- Upright wall on the right of an open bay in a TV unit's base. With a partner board it forms a hollow pier 70 wide.
- Datum: bay face, rear edge, foot.
- It stands between floor and top, 595 apart. A rail crosses its front edge, 572 forward.
- 8 mm dowels enter 19 from floor and top, 9 behind the bay face, at 78 and 494 forward.
- Strips 15 thick close the hollow at front and rear. They stand 20 to 35 in from each edge and begin 14 behind the bay face.
- A back panel, 6 thick, is centred 132 forward over the full height. Two rails, 18 × 70, are centred 45 and 300 forward, with upper edges 5 above this part. All three end 4.5 behind the bay face.
- Load: 740 N downward.
- Both front and bay face are seen.
- 300 a year.

The board has to carry load, locate three crossing pieces and form half of a channelled front. I make it from 18 mm MDF on the router.

It is 18 thick over the middle 502 and 14 thick for 35 at the front and rear. The steps are shoulders: the strips stop against them, 20 back from the edges, and need no measuring. The thin ribs have 2 mm rounds on their upright edges.

Housings in the bay face are 5 deep, 6.3 wide for the back and 18.3 for the rails. The rear rail's housing just stays within the thick zone, so 13 of board remains. The rail housings are open at the top.

Dowel holes are 8 across and 20 deep in both ends, with 5 of board on each side. Buckling isn't near: π² × 2,800 × 244,000 / 595² gives about 19,000 N against 740.

The model, in FreeCAD:

```python
"""Right pier board.

The bay face is on x = 0 and the foot on z = 0. y = 0 is the middle of the depth,
286 forward of the rear edge, and +y points to the rear.
"""

import FreeCAD as App
import Part
from FreeCAD import Vector

BOARD = 18
THIN = 15
PANEL = 6
HOUSED, FIT, CUTTER_R = 5, 0.3, 3  # a housing's depth, play and corners
EASE = 2  # round on the edges that hands meet
DOWEL_D = 8
DOWEL_EDGE = 20
DEPTH = 620
OVERHANG = 30
CASE_D = DEPTH - OVERHANG
PIER_H = 595
PIER_D = CASE_D - BOARD
RIB, CHANNEL = 14, 20  # a pilaster: two ribs, and the depth of the channel between them
PIER_DOWELS = (-208, 208)
RAIL_H = 70
RAIL_Y = (-300, -45)
BASE_BACK_Y = -132  # leaves room for a wall socket and a power strip behind it


def rounded_box(length, width, height, corner, axis, radius):
    """A box with its four edges along the axis rounded."""
    box = Part.makeBox(length, width, height, corner)
    edges = [e for e in box.Edges if abs(e.tangentAt(e.FirstParameter).dot(axis)) > 0.99]
    return box.makeFillet(radius, edges)


def housing(y, z, length, thickness):
    """The upright groove for a board's edge; its round corners lie beyond the board's ends."""
    width = thickness + FIT
    height = length + 2 * CUTTER_R
    corner = Vector(0, y - width / 2, z - height / 2)
    return rounded_box(HOUSED, width, height, corner, Vector(1, 0, 0), CUTTER_R)


def make_outer_pier_board():
    """One wall of a hollow pier; the hollow lies at +x."""
    shoulder_d = PIER_D - 2 * (CHANNEL + THIN)
    shoulders = Part.makeBox(
        BOARD, shoulder_d, PIER_H, Vector(0, -shoulder_d / 2, 0)
    )  # shoulders for the pilaster strips
    board = rounded_box(RIB, PIER_D, PIER_H, Vector(0, -PIER_D / 2, 0), Vector(0, 0, 1), EASE)
    board = board.fuse(shoulders).removeSplitter()
    dowels = [
        Part.makeCylinder(DOWEL_D / 2, DOWEL_EDGE, Vector(BOARD / 2, y, z))
        for z in (0, PIER_H - DOWEL_EDGE)
        for y in PIER_DOWELS
    ]
    return board.cut(dowels)


housings = [housing(PIER_D / 2 + BASE_BACK_Y, PIER_H / 2, PIER_H, PANEL)]
for y in RAIL_Y:
    housings.append(housing(PIER_D / 2 + y, PIER_H + HOUSED - RAIL_H / 2, RAIL_H, BOARD))

result = make_outer_pier_board().cut(housings)
Part.show(result)
```
